Design the flameproof housing of a robot's steering drive, for 10 bar inside, outdoors, 240 a year. Heights are from the output flange's lower face, on the steering axis. The 25 mm shaft runs in tapered roller bearings whose 42 mm cups lie at 12 to 21 and 52 to 61 mm; a 60 × 70 × 7 seal starts at 1 mm. The reducer sits at 72 mm on a 48 mm pilot and four M4 on 56 mm; with its motor it is 66 mm wide and reaches 119 mm. Two upright plates, 108 mm apart inside and with their top edge at 79 mm, hold the housing by M8 screws at 43 and 62 mm and 6 mm dowels 13 mm either side at 52.5 mm. A 5 mm pin on the shaft's flange, at 25.5 mm radius and reaching up to 13 mm, points at one plate when the wheel is straight ahead, on the side away from the cable entry, and must be stopped at ±92° from there. One M16 cable entry is needed, and the drive must be accessible from above. The wheel puts 220 N m of bending on the shaft.

Almost everything here is concentric, so I turn it from 6061-T6 bar; a casting would need a pattern and could leak through pores.

Between the bearings a bore of 25.11 mm runs for 25 mm round the shaft, which makes the flame path. Reliefs beside it clear the bearing cages. The neck is 78 mm across, leaving 4 mm round the seal.

Above, the can is 115 mm across with an 84 mm room. That wall gives the M16 entry 14 mm of thread behind its spot face. The top has an M90 × 1.5 thread for a lid and a recess for an O-ring.

Two milled flats, 108 mm apart, take the plates. They run up to 79.5 mm, 0.5 mm past the plates' top edge, because the dowels fix each plate's height: with a shoulder level with that edge, a plate that is slightly tall or painted there would slide onto its dowels but catch on the shoulder, 3.5 mm short of its flat. Their M8 threads are blind, and 6 mm of metal separates the upper ones from the motor's room. An arc 3.5 mm deep, milled above the seal, stops the pin at 92°. Small blind threads outside take an earth lead and a rating plate.

CAD program (build123d, mm):

```python
"""Steering can."""

import math
from build123d import *

PITCH = {3: 0.5, 4: 0.7, 5: 0.8, 6: 1, 8: 1.25, 12: 1.5, 16: 1.5, 30: 1.5}
SPIGOT_PLAY = 0.1
FLAME_L = 25  # flame path of every drive shaft
CORD_DEPTH = 2
RECESS_W = 3.3
TIGHT = 0.02
JOURNAL_FIT = 0.012
SPOT_D = 24
SHAFT_D = 25
FLANGE_D = 60
FLANGE_T = 8
TAPER_D, TAPER_W, CUP_W, CAGE_ROOM, CAGE_BORE = 42, 12, 9, 3, 38  # 32905, and the relief that its cage asks behind the cup
NOSE_SEAL_D = 70
SEAL_W = 7
JOURNAL_R = (SHAFT_D + JOURNAL_FIT) / 2
NOSE_Z = 1
OUTER_Z = FLANGE_T + 1
GEAR_Z = 72
INNER_Z = OUTER_Z + TAPER_W + 2 * CAGE_ROOM + FLAME_L
NUT_Z = INNER_Z + TAPER_W
GEAR_PILOT = 48
GEAR_PCD = 56
CAN_D, CAN_FOOT, CAN_TOP, CAN_BORE, CAN_THREAD, NECK_D, NECK_FLARE = 115, 33, 119, 84, 90, 78, 9
LID_THREAD_L = 12
CAN_FLAT = 54
CAN_SHOULDER = 79.5  # 0.5 above the plates' top edge, so that a tall or painted plate still seats
CAN_BOLTS = (43, 62)
CAN_PORT = 93
CAN_TAGS = [(turn + angle, z, m) for turn in (63, 243) for angle, z, m in [(-11.5, 76, 5), (0, 87, 4), (11.5, 76, 5)]]  # blind threads for earth strap and rating plate: angle, height, size
CAN_DOWELS, DOWEL_D, DOWEL_L = [(y, sum(CAN_BOLTS) / 2) for y in (-13, 13)], 6, 20
STEER_STOP, STEER_STOP_R, STEER_SLOT, STEER_SLOT_DEPTH = 92, 25.5, 6, 3.5  # a pin in the shaft's flange ends the steering's travel in an arc of the can, behind the lip seal
STEER_PIN_D = 5
UP, DOWN, REAR, FRONT, RIGHT, LEFT = (Vector(v) for v in [(0, 0, 1), (0, 0, -1), (1, 0, 0), (-1, 0, 0), (0, 1, 0), (0, -1, 0)])
ABOVE, BELOW = (Align.CENTER, Align.CENTER, Align.MIN), (Align.CENTER, Align.CENTER, Align.MAX)
SIDES = (-1, 1)


def circle_of(count, pcd, z=0, start=0, centre=(0, 0)):
    turns = [math.radians(start + 360 * k / count) for k in range(count)]
    return [Vector(centre[0] + pcd / 2 * math.cos(a), centre[1] + pcd / 2 * math.sin(a), z) for a in turns]


def facing(spots, way):
    """A place at each spot, with z along way."""
    return [Plane(spot, z_dir=way).location for spot in spots]


def outline(corners, radius=0, plane=Plane.XY):
    """A sketch through corners, which radius rounds."""
    area = sum(a[0] * b[1] - a[1] * b[0] for a, b in zip(corners, [*corners[1:], corners[0]]))
    with BuildSketch(plane) as sketch:
        Polygon(*(corners if area > 0 else corners[::-1]), align=None)
        if radius:
            fillet(sketch.vertices(), radius)
    return sketch.sketch


def turn(section, mode=Mode.ADD):
    """Revolves a half section of (radius, z) about z."""
    revolve(outline(section, plane=Plane.XZ), Axis.Z, mode=mode)


def hole(spots, way, d, depth):
    with Locations(*facing(spots, way)):
        Cylinder(d / 2, depth, align=BELOW, mode=Mode.SUBTRACT)


def drilled(spots, way, d, depth):
    """Blind holes that end in the drill's point."""
    hole(spots, way, d, depth)
    with Locations(*facing([Vector(s) - way * depth for s in spots], -way)):
        Cone(d / 2, 0, 0.3 * d, align=ABOVE, mode=Mode.SUBTRACT)


def tapped(spots, way, m, depth):
    hole(spots, way, m, depth)
    drilled(spots, way, m - PITCH[m], depth + 2 * PITCH[m])


FLAME_R, CUP_R, NOSE_SEAL_R = JOURNAL_R + SPIGOT_PLAY / 2, (TAPER_D - TIGHT) / 2, (NOSE_SEAL_D - TIGHT) / 2
WEB_BORES = [(CAGE_BORE / 2, INNER_Z), (CAGE_BORE / 2, INNER_Z - CAGE_ROOM), (FLAME_R, INNER_Z - CAGE_ROOM),
             (FLAME_R, OUTER_Z + TAPER_W + CAGE_ROOM), (CAGE_BORE / 2, OUTER_Z + TAPER_W + CAGE_ROOM), (CAGE_BORE / 2, OUTER_Z + TAPER_W)]
SEAL_BORES = [(FLANGE_D / 2 + 2, OUTER_Z + 1), (FLANGE_D / 2 + 2, NOSE_Z + SEAL_W), (NOSE_SEAL_R, NOSE_Z + SEAL_W), (NOSE_SEAL_R, NOSE_Z + 0.5), (NOSE_SEAL_R + 0.5, NOSE_Z)]
NOSE_BORES = [(GEAR_PILOT / 2 + 0.5, GEAR_Z), (GEAR_PILOT / 2, GEAR_Z - 0.5), (GEAR_PILOT / 2, NUT_Z), (CUP_R, INNER_Z + CUP_W), (CUP_R, INNER_Z), *WEB_BORES,
              (CUP_R, OUTER_Z + TAPER_W), (CUP_R, OUTER_Z + 1.5), (CUP_R + 0.5, OUTER_Z + 1), *SEAL_BORES]


def mouth(thread, bore, top, length=LID_THREAD_L):
    """Half section of a can's threaded mouth: O-ring recess, thread, relief."""
    r, end = thread / 2, top - length - 0.5
    return [(r + RECESS_W, top), (r + RECESS_W, top - CORD_DEPTH), (r, top - CORD_DEPTH), (r, end), (r + 0.3, end), (r + 0.3, end - 3), (bore / 2, end - 3), (bore / 2, GEAR_Z)]


CAN_SECTION = [(NECK_D / 2 - 1, NOSE_Z), (NECK_D / 2, NOSE_Z + 1), (NECK_D / 2, CAN_FOOT - NECK_FLARE), (NECK_D / 2 + NECK_FLARE, CAN_FOOT), (CAN_D / 2 - 2, CAN_FOOT), (CAN_D / 2, CAN_FOOT + 2), (CAN_D / 2, CAN_TOP),
               *mouth(CAN_THREAD, CAN_BORE, CAN_TOP), *NOSE_BORES]
CAN_PORT_SEAT = CAN_D / 2 - 1.5
STEER_SLOT_Z = SEAL_BORES[0][1]

with BuildPart() as can:
    turn(CAN_SECTION)
    tapped(circle_of(4, GEAR_PCD, GEAR_Z, 45), UP, 4, 8)
    for side in SIDES:
        with Locations((side * (CAN_FLAT + 5), 0, CAN_SHOULDER)):
            Box(10, CAN_D, CAN_SHOULDER - CAN_FOOT + 1, align=BELOW, mode=Mode.SUBTRACT)
        tapped([(side * CAN_FLAT, 0, z) for z in CAN_BOLTS], REAR * side, 8, 13)
        drilled([(side * CAN_FLAT, y, z) for y, z in CAN_DOWELS], REAR * side, DOWEL_D - TIGHT, DOWEL_L / 2 + 1)
    hole([(CAN_D / 2, 0, CAN_PORT)], REAR, SPOT_D, CAN_D / 2 - CAN_PORT_SEAT)
    hole([(CAN_D / 2, 0, CAN_PORT)], REAR, 16, 20)  # M16x1.5
    for angle, z, m in CAN_TAGS:
        way = REAR.rotate(Axis.Z, angle)
        tapped([way * CAN_D / 2 + UP * z], way, m, 9)
    sweep_angle = STEER_STOP - math.degrees((STEER_SLOT - STEER_PIN_D) / 2 / STEER_STOP_R)
    with BuildSketch(Plane.XY.offset(STEER_SLOT_Z)):
        SlotArc(Edge.make_circle(STEER_STOP_R, start_angle=180 - sweep_angle, end_angle=180 + sweep_angle), STEER_SLOT)
    extrude(amount=STEER_SLOT_DEPTH, mode=Mode.SUBTRACT)

result = can.part
```
